This is the lower fin of an unmanned helicopter, which also keeps the tail rotor off the ground when a pilot lands tail-low. Datum: the boom's axis, 405 mm above the ground, straight above the fin's screws.

Requirements:
- Fixing: two M3 screws, 29 and 41 mm below the datum, against a flat clamp face.
- The skids' rear ends touch the ground 922 mm ahead.
- The tail rotor's disc, 360 mm across, is centred 235 mm behind the datum and 68 mm to the right.
- As the machine tips back on its skids, the fin must touch first.
- Take 50 N upwards at the tip.
- It gets knocked often and must be quick to replace. 100 a year, plus spares.

Tipping back on the skids, the tail rotor would touch at about 10.8°. The fin therefore sweeps back 38° and runs 272 mm from its screws, which puts its tip some 251 mm below the boom's axis. It touches at about 8°.

A flat blank from the laser is quick to make and to swap. I choose 7075-T6, 4.76 mm thick, because this part takes knocks. The 50 N at the tip acts 167 mm behind the screws, which makes 8.4 N m. With the screws 12 mm apart, each carries about 700 N, and the hole sees 700 / (3 × 4.76) = 49 MPa.

Bending falls toward the tip, so the width tapers from 28 to 10 mm. Two slots lighten the upper half and leave 5.5 mm bars along the edges; the outer part, which meets the ground, stays solid.

The part in FreeCAD (millimetres):

```python
"""Fin. x points forward and y up. Seen from the side, the origin lies on the boom's axis, over the screws; z = 0 is the face against the clamp, half the fin's thickness to the left of that axis."""

import math
import FreeCAD as App
import Part
from FreeCAD import Vector

FIN_T = 4.76
FIN_SCREWS = (-29, -41)
FIN_L, FIN_SWEEP, FIN_ROOT, FIN_TIP, FIN_BAR, FIN_SLOTS = 272, 38, 28, 10, 5.5, ((22, 58), (68, 150))
CLEAR = {2: 2.4, 2.5: 2.9, 3: 3.4, 4: 4.5, 5: 5.5, 6: 6.6}


def polar(r, degrees):
    return r * math.cos(math.radians(degrees)), r * math.sin(math.radians(degrees))


def outline(*corners):
    """A face through corners (x, y), or (x, y, radius) where one is rounded."""
    points = [Vector(c[0], c[1], 0) for c in corners]
    ends, edges = [], []
    for k, corner in enumerate(corners):
        p = points[k]
        back, on = (points[k - 1] - p).normalize(), (points[(k + 1) % len(points)] - p).normalize()
        r, half = corner[2] if len(corner) > 2 else 0, back.getAngle(on) / 2
        ends.append((p + back * (r / math.tan(half)), p + (back + on).normalize() * (r / math.sin(half) - r), p + on * (r / math.tan(half))) if r else (p,))
    for here, after in zip(ends, ends[1:] + ends[:1]):
        if len(here) == 3:
            edges.append(Part.Arc(*here).toShape())
        if (after[0] - here[-1]).Length > 1e-6:
            edges.append(Part.LineSegment(here[-1], after[0]).toShape())
    return Part.Face(Part.Wire(edges))


root, way = Vector(0, sum(FIN_SCREWS) / 2, 0), Vector(*polar(1, -90 - FIN_SWEEP), 0)
across = Vector(-way.y, way.x, 0)


def edge(s, side, inset=0):
    p = root + way * s + across * (side * ((FIN_ROOT + (FIN_TIP - FIN_ROOT) * s / FIN_L) / 2 - inset))
    return p.x, p.y


top = FIN_SCREWS[0] + 6
up = Vector(0, 0, FIN_T)
fin = outline((FIN_ROOT / 2, top, 3), (*edge(-4, 1), 8), (*edge(FIN_L, 1), 4), (*edge(FIN_L, -1), 4), (*edge(0, -1), 3), (-FIN_ROOT / 3, top, 2)).extrude(up)
for a, b in FIN_SLOTS:
    fin = fin.cut(outline(*[(*edge(s, side, FIN_BAR), 2) for s, side in ((a, 1), (b, 1), (b, -1), (a, -1))]).extrude(up))
for z in FIN_SCREWS:
    fin = fin.cut(Part.makeCylinder(CLEAR[3] / 2, FIN_T, Vector(0, z, 0)))

result = fin
Part.show(result)
```
